- Clamps three propeller blades down on a drone's rotor hub, from above.
- 160 a year.
- Datum: the top of the blade roots, a flat ring of 30 to 90 mm diameter, z = 0, on the rotor's axis.
- Six M8 socket screws on 68 mm, the first at 30°, run down through the roots to threads in a steel flange, from z = -54.5 to -62.5. Each is tightened to about 20 kN.
- The blades lift with up to 1,100 N in all, reversing slightly every turn; the screws must not work loose.
- Speed up to 2,100 rpm; keep the mass low and evenly spread.
- Open to rain. Nothing stands above it.

The screws must keep their tension under a load that flutters, and long screws lose less when the joint settles. So the cap is tall, 33.5 mm, with the heads seated at z = 27.5. The clamped length is then 82 mm, ten times the screw's diameter, and a standard 90 mm screw fills the flange's thread.

Under a 13 mm head round an 8.2 mm hole, 20 kN presses with 250 MPa. That is close to yield for 6061 but about half of it for 7075-T6, which settles the alloy.

The cap is turned to 90 mm, the roots' diameter, and hollowed to 50 mm under a 3 mm roof, which has a 12 mm hole in its middle. Six curved pockets between the screws are milled 24 mm deep from below, so the top stays closed to rain there. Being evenly spaced, they keep the cap balanced.

Counterbores 14 mm wide and 6 mm deep give the heads flat seats.

CAD program (build123d, mm):

```python
"""Hub cap."""

import math
from functools import cache
from build123d import *

HUB_CIRCLE = 68
BOLTS = 6
HUB_D = 90
HUB_BORE = 54
HUB_TOP = 181
HUB_SEAT = 175
HUB_LIGHT = (72, 13, 18)
BLADE_Z = 141
ROOT_T = 13


def sin(a):
    return math.sin(math.radians(a))


def cos(a):
    return math.cos(math.radians(a))


def polar(r, a, z=0):
    return Vector(r * cos(a), r * sin(a), z)


Z = Vector(0, 0, 1)
ROOT_Z = (BLADE_Z - ROOT_T / 2, BLADE_Z + ROOT_T / 2)


def ring_of(d, count=BOLTS, start=0):
    return [tuple(polar(d / 2, start + 360 * k / count))[:2] for k in range(count)]


def half_section(points):
    """Points (radius, height) as a face to revolve about z."""
    return Face(Wire.make_polygon([(r, 0, z) for r, z in points]))


HUB_BOLTS = ring_of(HUB_CIRCLE, start=30)
HUB_CAP_H = HUB_TOP - ROOT_Z[1]
CAP_LIGHT_DEPTH = 24
HUB_CAP = [(HUB_BORE / 2 - 2, 0), (HUB_D / 2, 0), (HUB_D / 2, HUB_CAP_H - 2), (HUB_D / 2 - 2, HUB_CAP_H), (6, HUB_CAP_H), (6, HUB_CAP_H - 3),
           (HUB_BORE / 2 - 2, HUB_CAP_H - 3)]


def hub_pocket():
    circle, width, arc = HUB_LIGHT
    with BuildSketch() as sketch:
        SlotArc(Edge.make_circle(circle / 2, start_angle=-arc / 2, end_angle=arc / 2), width)
    return sketch.face()


def hub_pockets():
    with BuildSketch() as sketch:
        with PolarLocations(0, BOLTS):
            add(hub_pocket())
    return sketch.sketch


@cache
def make_hub_cap():
    with BuildPart() as part:
        revolve(half_section(HUB_CAP), Axis.Z)
        with Locations(*[(x, y, HUB_CAP_H) for x, y in HUB_BOLTS]):
            CounterBoreHole(8.2 / 2, 7, HUB_TOP - HUB_SEAT)
        extrude(hub_pockets(), CAP_LIGHT_DEPTH, dir=Z, mode=Mode.SUBTRACT)
    return part.part


result = make_hub_cap()
```
